An indoor delivery robot of 95 kg rests its rear end on two swivel casters. This part joins one of them to the chassis columns. Positions are in mm from the caster's swivel axis, x to the rear, y outward.

- Caster: top plate 72 × 72, clearance holes for M5 on a 56 square, screwed on from below. Its wheel trails the swivel axis by 25, toward any side.
- Columns: 14 in diameter, with M6 bolts on their axes, at (-46, 14), (-92, -37) and (68, -66). They clamp the part from above; the last two also have feet beneath it.
- Load: 350 N at worst, 700 N with shocks.
- The left side of the robot mirrors the right.
- Dry indoor use, 600 a year.

The caster sits about 15 mm outside the line between the two outer columns, so the third column has to keep the part from tipping. A flat plate that reaches all three does this without welding.

I take 5 mm S235, laser cut, tapped and zinc plated. The column at (68, -66) bends it most, when the wheel trails toward it. That column is 138 mm from the line through the other two, and the wheel then 43.5 + 25 = 68.5 mm, so the column takes 700 × 68.5/138 = 347 N. At the swivel axis, 95 mm from the column, that makes 33 N m. Under the caster the plate is about 100 mm wide: 33,000/(100 × 25/6) is some 79 MPa. Where it has narrowed to 38 mm, 43 mm from the column, about 15 N m is left, or 95 MPa. Both are well under the yield of 235.

Four M5 threads go straight into the plate, and three 6.6 mm holes pass the column bolts. The outline keeps 10 mm around the centres of the two end holes and narrows between the caster's pad and the outer column. All holes go straight through, so the same plate turned over serves the left side.

The part in FreeCAD (millimetres):

```python
"""Caster plate."""

import math

import FreeCAD as App
import Part
from FreeCAD import Vector

SIDES = (-1, 1)
FOUR = [(a, b) for a in SIDES for b in SIDES]
CLEAR = {3: 3.4, 4: 4.5, 5: 5.5, 6: 6.6}
CASTER_T = 5
CASTER_X = 196
CASTER_Y = 142
CASTER_PITCH = 56
CASTER_PAD = 72
FRONT_POST = (-102, 165)
REAR_POST = (150, 156)
COLUMN_X = 264
COLUMN_Y = 76
MID_COLUMN = (104, 105)
POSTS = [(x, b * y) for x, y in (FRONT_POST, REAR_POST) for b in SIDES]
REAR_COLUMNS = [(x, b * y) for b in SIDES for x, y in (MID_COLUMN, (COLUMN_X, COLUMN_Y))]  # these stand on feet; those under the rear posts on the caster plates alone


def outline(*corners):
    """A polygon of (u, v, corner radius)."""
    points = [Vector(u, v, 0) for u, v, radius in corners]
    arcs = []
    for i, (u, v, radius) in enumerate(corners):
        corner = points[i]
        before = (points[i - 1] - corner).normalize()
        after = (points[(i + 1) % len(points)] - corner).normalize()
        half = before.getAngle(after) / 2
        setback = radius / math.tan(half)
        middle = (before + after).normalize() * (radius / math.sin(half) - radius)
        arcs.append(Part.Arc(corner + before * setback, corner + middle, corner + after * setback))
    edges = []
    for i, arc in enumerate(arcs):
        edges.append(Part.LineSegment(arcs[i - 1].EndPoint, arc.StartPoint).toShape())
        edges.append(arc.toShape())
    return Part.Face(Part.Wire(edges))


def circles(*groups):
    """Hole patterns, each (diameter, places)."""
    return [Part.Face(Part.Wire(Part.Circle(Vector(x, y, 0), Vector(0, 0, 1), diameter / 2).toShape()))
            for diameter, places in groups for x, y in places]


def square(pitch):
    return [(a * pitch / 2, b * pitch / 2) for a, b in FOUR]


post, inner, outer = columns = [(x - CASTER_X, y - CASTER_Y) for x, y in (POSTS[3], *REAR_COLUMNS[2:])]
pad, rim = CASTER_PAD / 2, 10
up = Vector(0, 0, CASTER_T)
plate = outline((inner[0] - rim, inner[1] - rim, rim), (pad - rim, inner[1] - rim, 20), (outer[0] - rim, outer[1] - rim, rim), (outer[0] + rim, outer[1] - rim, rim),
                (outer[0] + rim, outer[1] + rim, rim), (pad, 0, 20), (pad, pad, 8), (post[0], pad, rim), (inner[0] - rim, inner[1] + rim, rim)).extrude(up)
holes = [c.extrude(up) for c in circles((CLEAR[6], columns), (5, square(CASTER_PITCH)))]

result = plate.cut(holes).translated(Vector(0, 0, -CASTER_T / 2))
Part.show(result)
```
